Design the piece that drives a small pump rotor from a motor shaft. Measure from its rear end, along the shaft.

The shaft is 5 mm with a flat 2 mm from its axis, running the whole length of this piece, and its tip is to end level with the front end. Two plastic plates fit over the ends in 15 mm seats, each 1.1 mm deep, and must stand 12.4 mm apart. Each plate is held by two M2 x 5 screws at 5.2 mm either side of the axis, through a 1.2 mm web.

Rollers pass at 8.8 mm radius. A tool can reach in between two of them, square to the flat, through a 10 mm gap. The torque is 0.2 N m, with 80 N of side load 8.6 mm from the rear end. The rotor comes off for service. We build 10,000 a year.

Everything on the rotor takes its centre from this piece, so I turn it and ream its 5 mm bore in one chucking. The length is 12.4 + 2 x 1.1 = 14.6 mm. The 14.95 mm outside slips into the 15 mm seats and stays 1.3 mm clear of the rollers.

An M4 set screw at mid-length bears on the shaft's flat. The flat is 3 mm wide, so the torque acts at no more than 1.5 mm: 0.2 N m / 1.5 mm = at least 133 N on the screw. A plastic thread would creep under that, and the joint has to be undone for service. Aluminium 6061 holds the thread, machines quickly and is anodised black.

The flat lies 5.5 mm below the outside, so a 5 mm set screw ends below the surface. The M2 holes are tapped 5 mm deep from each end, enough for the 3.8 mm of screw beyond the web. Chamfers of 0.3 mm lead the ends into the plates.

The model, in FreeCAD:

```python
"""Hub. Its ends centre and space the two discs, which are screwed to them."""

import FreeCAD as App
import Part
from FreeCAD import Vector

PLAY = 0.2
RUN = 0.05
SHAFT_D = 5
SHAFT_L = 20
DISC_T = 3.9
DISC_Z = 2.6
ROLLER_L = 12
DISC_FRONT = DISC_Z + DISC_T
CAP_Z = DISC_FRONT + ROLLER_L + 2 * PLAY
HUB_D, HUB_SEAT, BREAK = 15, SHAFT_L - CAP_Z, 0.3
HUB_Z = DISC_FRONT - HUB_SEAT
HUB_L = SHAFT_L - HUB_Z
SET_SCREW_D = 4
M2 = 2
M2_CORE = 1.6
M2_L = 5
ROTOR_SCREWS = [(-5.2, 0), (5.2, 0)]


def bore(part, at, d, start, end):
    """Takes a hole of diameter d, from height start to end, out of the part at each point."""
    for x, y in at:
        part = part.cut(Part.makeCylinder(d / 2, abs(end - start), Vector(x, y, start), Vector(0, 0, end - start)))
    return part


hub = Part.makeCylinder((HUB_D - RUN) / 2, HUB_L)
hub = hub.makeChamfer(BREAK, [e for e in hub.Edges if isinstance(e.Curve, Part.Circle)])
hub = bore(hub, [(0, 0)], SHAFT_D, 0, HUB_L)
hub = bore(hub, ROTOR_SCREWS, M2_CORE, 0, HUB_L)
hub = bore(hub, ROTOR_SCREWS, M2, 0, M2_L)
hub = bore(hub, ROTOR_SCREWS, M2, HUB_L, HUB_L - M2_L)
hub = hub.cut(Part.makeCylinder(SET_SCREW_D / 2, HUB_D, Vector(0, 0, HUB_L / 2), Vector(0, 1, 0)))  # M4

result = hub
Part.show(result)
```
